- Spaces the balls of a small bearing evenly. Two identical halves meet in the balls' plane and are joined for good after the balls are in.
- Balls: eight of 6.747 mm on a 28.5 mm pitch circle.
- Inner ring: 24 mm outside diameter, turning at up to 1,000 rpm.
- Outer ring: 32.8 mm bore, standing still.
- Seals: inner faces 4.8 mm from the balls' plane on each side.
- Motion: goes round with the balls at about 380 rpm, in grease, from -10 to 80 °C. It carries no shaft load, only the pushes of the balls.
- Quantity: 400,000 a year.

The room is a ring 4.4 mm wide between inner and outer ring. A ribbon 3.5 mm wide, from radius 12.5 to 16, leaves 0.5 mm inside and 0.4 outside, so the cage rides on the balls alone.

It carries little, so 0.5 mm DC01 strip is enough, and at 400,000 a year press tools pay. The ring is blanked, its pockets are pressed between punch and die, and then bore and rim are trimmed and the holes pierced.

Each half pocket is a part sphere 0.15 mm larger in radius than the ball, which lets the ball turn with grease round it. The pocket backs reach 4.0 mm from the balls' plane, 0.8 short of the seals.

Between pockets a flat about 2.1 mm long remains. It takes a 1.1 mm hole for a 1 mm rivet, whose 1.75 mm head just fits between the bends.

The part in CadQuery (millimetres):

```python
"""Cage half. A ribbon with a half pocket for each ball and a rivet hole between."""

import math

import cadquery as cq

BALLS = 8
BALL_D = 6.747
PITCH_D = 28.5
CAGE_T, CAGE_W, POCKET_PLAY, POCKET_BEND = 0.5, 3.5, 0.15, 0.5
RIVET_HOLE = 1.1


def cage_form(skin):
    """All that lies under the cage's ball side (skin 0) or under its back (skin CAGE_T)."""
    radius = BALL_D / 2 + POCKET_PLAY + skin
    bend = POCKET_BEND + CAGE_T - skin
    # centre of the bend between the dome and the flat
    bend_z = skin + bend
    bend_x = math.sqrt((radius + bend) ** 2 - bend_z**2)
    k = radius / (radius + bend)
    dome = (
        cq.Workplane("XZ")
        .moveTo(0, skin - 5)
        .lineTo(5, skin - 5)
        .lineTo(5, skin)
        .lineTo(bend_x, skin)
        .tangentArcPoint((bend_x * k, bend_z * k), relative=False)
        .tangentArcPoint((0, radius), relative=False)
        .close()
        .revolve(360, (0, 0), (0, 1))
        .val()
    )
    domes = (
        cq.Workplane("XY")
        .polarArray(PITCH_D / 2, 0, 360, BALLS)
        .eachpoint(lambda loc: dome.moved(loc))
    )
    return cq.Workplane("XY", origin=(0, 0, skin)).circle(PITCH_D).extrude(-6).union(domes)


rivet_holes = (
    cq.Workplane("XY")
    .polarArray(PITCH_D / 2, 180 / BALLS, 360, BALLS)
    .circle(RIVET_HOLE / 2)
    .extrude(BALL_D)
)

cage = (
    cq.Workplane("XY")
    .circle((PITCH_D + CAGE_W) / 2)
    .circle((PITCH_D - CAGE_W) / 2)
    .extrude(BALL_D)
    .cut(rivet_holes)
    .intersect(cage_form(CAGE_T))
    .cut(cage_form(0))
)

result = cage
```
